- Job: the only electrical bond between a transformer's laminated core and its earthed steel clamp. It keeps the core from charging up; the current is a few milliamps.
- Datum: underside of the lower yoke, level with the underside of the clamp's flange.
- The core end is gripped between two bared sheets of the yoke, whose plane is upright and lies 12 mm behind the yoke's front face.
- The clamp end goes to an M10 bolt through the flange, 50 mm in front of that plane.
- Between the two it must not touch the edges of the other sheets, or it would short them together.
- The sheets are 0.23 mm thick and are clamped hard, so whatever goes between them must be thin.
- Indoors, warm; 3,000 a year.

With only milliamps to carry, thinness matters more than section. Copper strip 0.5 mm thick and 20 mm wide slips between the sheets with little bulge and still leaves 4.5 mm of metal on each side of an 11 mm bolt hole.

The strip is an L. One leg stands 30 mm up in the yoke, where the clamped sheets grip it. The other runs forward under the yoke to the bolt and ends 12.5 mm beyond it. This leg lies 2 mm below the yoke, the thickness of a plain M10 washer placed between strip and flange, so it clears the edges of the sheets it passes.

It is laser-cut, formed over a mandrel to a 1 mm inside radius, deburred so that no burr bridges the sheets, and tinned to keep the contacts sound.

CAD program (OpenSCAD, mm):

```openscad
// Core earth strip. The core's one bond: tucked between two bared sheets of the lower yoke, and bolted to the earthed clamp on a washer that keeps it off their edges.
// z = 0 is the underside of yoke and flange; y = 0 is the clamp's face toward the yoke, 1 mm in front of the yoke's front face, and the yoke lies toward +y.

$fn = 96;

STACK = 120;
LINER_T = 1;
CLAMP_Y = STACK / 2 + LINER_T;
CORE_STRIP_W = 20;
CORE_STRIP_T = 0.5;
CORE_STRIP_LAP = 30;
CORE_STRIP_Y = -48;
TENON_Y = 98;
PAD_EDGE = 12.5;
CLEAR_M10 = 11;
WASHER_M10_T = 2;

t = CORE_STRIP_T;
hole_y = CLAMP_Y - TENON_Y;
y = CLAMP_Y + CORE_STRIP_Y;
z = -WASHER_M10_T - t / 2;
bend_r = 2 * t;  // inside the bend
eps = 0.1;

function arc(c, r, from, to, steps = $fn / 4) =
    [for (i = [0 : steps])
        let (a = from + (to - from) * i / steps)
        c + r * [cos(a), sin(a)]];

// The edge view of the bent strip, along y and z.
module bent() {
    c = [y - t / 2 - bend_r, z + t / 2 + bend_r];
    polygon(concat(
        [[hole_y - PAD_EDGE, z - t / 2]],
        arc(c, bend_r + t, -90, 0),
        [[y + t / 2, CORE_STRIP_LAP], [y - t / 2, CORE_STRIP_LAP]],
        arc(c, bend_r, 0, -90),
        [[hole_y - PAD_EDGE, z + t / 2]]
    ));
}

difference() {
    rotate([90, 0, 90])
        linear_extrude(CORE_STRIP_W, center = true)
            bent();
    translate([0, hole_y, z])
        cylinder(d = CLEAR_M10, h = t + 2 * eps, center = true);
}
```
